Design the deck inside the trunk of a 2.5 kg walking robot, 60 a year: both legs hang from it, and frame, battery tray, boards and shells fix to it. From the centre of its underside (x left, y back, mm) it takes M3 leg screws at (±24.7, -11.6), (±21.9, -2) and (±55.3, 1.4), M3 frame screws at (±73, -22), 2.9 tray screws at (±73, 22), M2 cable-guide screws at (±84.5, -12), M2.5 board posts at x -55.5 and -8.5 with y -52.5, 7.5 and 54.5, and at x 8.5 and 55.5 with y 7.5 and 54.5, a 14 mm grommet at (3, -14) and an 11 x 19 lead way round (0, 24). Shell bosses face it at x ±81, y ±40, the front pair 11 below (2.9 screws) and the rear pair 13 above (M3); a stalled hip drive puts in 4.5 N m.

Nearly everything here is a hole in one plane, so I laser-cut the plate from 2 mm 5052-H32 sheet. Only the four shell bosses lie off that plane. A 14 mm wide tab reaches each of them, bent down at the front and up at the back, with a relief notch beside every bend.

Two millimetres is enough for self-clinching nuts and board posts, which leave no loose nuts under the boards. The cable guides carry little, so their M2 threads are tapped straight into the sheet, five turns deep.

Four windows let air through and save mass. They also make the weakest section between the legs' screws: 118 mm of depth, less 46 for two windows and 3.4 for a screw hole. Its section modulus is 68.6 x 2² / 6 = 46 mm³, so 4.5 N m gives 98 MPa, about half of what this alloy yields at. The holes for posts and nuts are reamed to 4.2 mm, and the plate is tumbled so that no edge cuts a lead.

CAD program (CadQuery, mm):

```python
"""Pelvis plate, x to the left and y to the back; the datum on its underside lies at (0, 0, 183)."""

import cadquery as cq

HIP_X = 50.5
TOE_OUT = 16
PLATE = 2
M3 = 3.4
CLINCH_HOLE = 4.2
LARGE = (2.3, 3.3, 6.4, 8.6)
DECK_Z = 183
HANGER_HOLES = ((-28, -4), (-28, 6), (5, 0))
TAB_X, TAB_W, TAB_Y, TAB_Z = 81, 14, 38, {-1: 172, 1: 196}  # frame tabs for the shells
FRAME_SCREW = (73, -22)
TRAY_SCREW = (73, 22)
PACK_WAY = (-5.5, 5.5, 14.5, 33.5, 1.5)  # its lead goes up through the pelvis plate here
GROMMET_AT, GROMMET_HOLE = (3, -14), 14  # the legs' leads go down through the pelvis plate here
POWER_AT = (-32, 1)
MOTION_AT = (32, 31)
POWER_HOLES, MOTION_HOLES = ([(x, y) for x in (-23.5, 23.5) for y in rows] for rows in ((-53.5, 6.5, 53.5), (-23.5, 23.5)))
GUIDE_SCREW = (84.5, -12)
RELIEF_R = 1.4


def both(spots):
    """The spots and their mirror images across u = 0."""
    return [(s * u, *rest) for u, *rest in spots for s in (1, -1)]


def about(centre, spots):
    return [(centre[0] + u, centre[1] + v) for u, v in spots]


HIP = cq.Location((HIP_X, 0, 0), (0, 0, 1), TOE_OUT)
DECK_TOP = DECK_Z + PLATE
HANGER_SCREWS = both([(HIP * cq.Location((x, y, 0))).toTuple()[0][:2] for x, y in HANGER_HOLES])
STANDOFFS = about(POWER_AT, POWER_HOLES) + about(MOTION_AT, MOTION_HOLES)

a, b, y = TAB_X - TAB_W / 2, TAB_X + TAB_W / 2, TAB_Y + PLATE
low, high = TAB_Z[-1] - 5, TAB_Z[1] + 7
r = RELIEF_R

# left half of the deck, with a bend relief beside each tab
deck = (
    cq.Workplane("XY", origin=(0, 0, DECK_Z))
    .moveTo(0, -58)
    .lineTo(58, -58)
    .lineTo(a - 3, -y - 2)
    .lineTo(a - 3, 5 - y - r)
    .radiusArc((a - 3 + r, 5 - y), r)
    .lineTo(a - r, 5 - y)
    .radiusArc((a, 5 - y - r), r)
    .lineTo(a, 4 - y)
    .lineTo(b, 4 - y)
    .lineTo(b, y - 4)
    .lineTo(a, y - 4)
    .lineTo(a, y - 5 + r)
    .radiusArc((a - r, y - 5), r)
    .lineTo(a - 3 + r, y - 5)
    .radiusArc((a - 3, y - 5 + r), r)
    .lineTo(a - 3, y + 2)
    .lineTo(62, 60)
    .lineTo(0, 60)
    .close()
    .extrude(PLATE)
)
deck = deck.edges("|Z").filter(lambda e: abs(abs(e.Center().y) - y - 2) < 0.1).fillet(4)
deck = deck.edges("|Z").filter(lambda e: e.Center().x > 50 and abs(e.Center().y) > 50).fillet(5)

# tabs, bent down at the front and up at the back
tabs = (
    cq.Workplane("YZ", origin=(a, 0, 0))
    .polyline([(-y, low), (-TAB_Y, low), (-TAB_Y, DECK_Z), (y, DECK_Z), (y, high), (TAB_Y, high), (TAB_Y, DECK_TOP), (-y, DECK_TOP)])
    .close()
    .extrude(TAB_W)
)
tabs = tabs.edges("|X").filter(lambda e: abs(e.Center().z - DECK_Z) < 3 and abs(e.Center().y) < y - 1).fillet(PLATE)
tabs = tabs.edges("|X").filter(lambda e: abs(e.Center().z - DECK_Z) < 3 and abs(e.Center().y) > y - 1).fillet(2 * PLATE)
tabs = tabs.cut(cq.Workplane("XZ").center(TAB_X, TAB_Z[-1]).circle(LARGE[1] / 2).extrude(y))
tabs = tabs.cut(cq.Workplane("XZ").center(TAB_X, TAB_Z[1]).circle(CLINCH_HOLE / 2).extrude(-y))

plate = deck.union(tabs).mirror("YZ", union=True)

for u0, u1, v0, v1, radius in ((-48, -16, -48, -24, 5), (16, 52, -48, -24, 5), (16, 48, 26, 48, 5), (-48, -16, 26, 48, 5), PACK_WAY):  # air, and the pack's lead
    plate = plate.cut(
        cq.Workplane("XY", origin=((u0 + u1) / 2, (v0 + v1) / 2, DECK_Z))
        .rect(u1 - u0, v1 - v0)
        .extrude(PLATE)
        .edges("|Z")
        .fillet(radius)
    )

result = (
    plate.copyWorkplane(cq.Workplane("XY", origin=(0, 0, DECK_TOP)))
    .pushPoints(HANGER_SCREWS)
    .hole(M3, PLATE)
    .pushPoints(both([FRAME_SCREW]))
    .hole(CLINCH_HOLE, PLATE)
    .pushPoints(both([TRAY_SCREW]))
    .hole(M3, PLATE)
    .pushPoints(both([GUIDE_SCREW]))
    .hole(2, PLATE)  # M2
    .pushPoints(STANDOFFS)
    .hole(CLINCH_HOLE, PLATE)
    .pushPoints([GROMMET_AT])
    .hole(GROMMET_HOLE, PLATE)
)
```
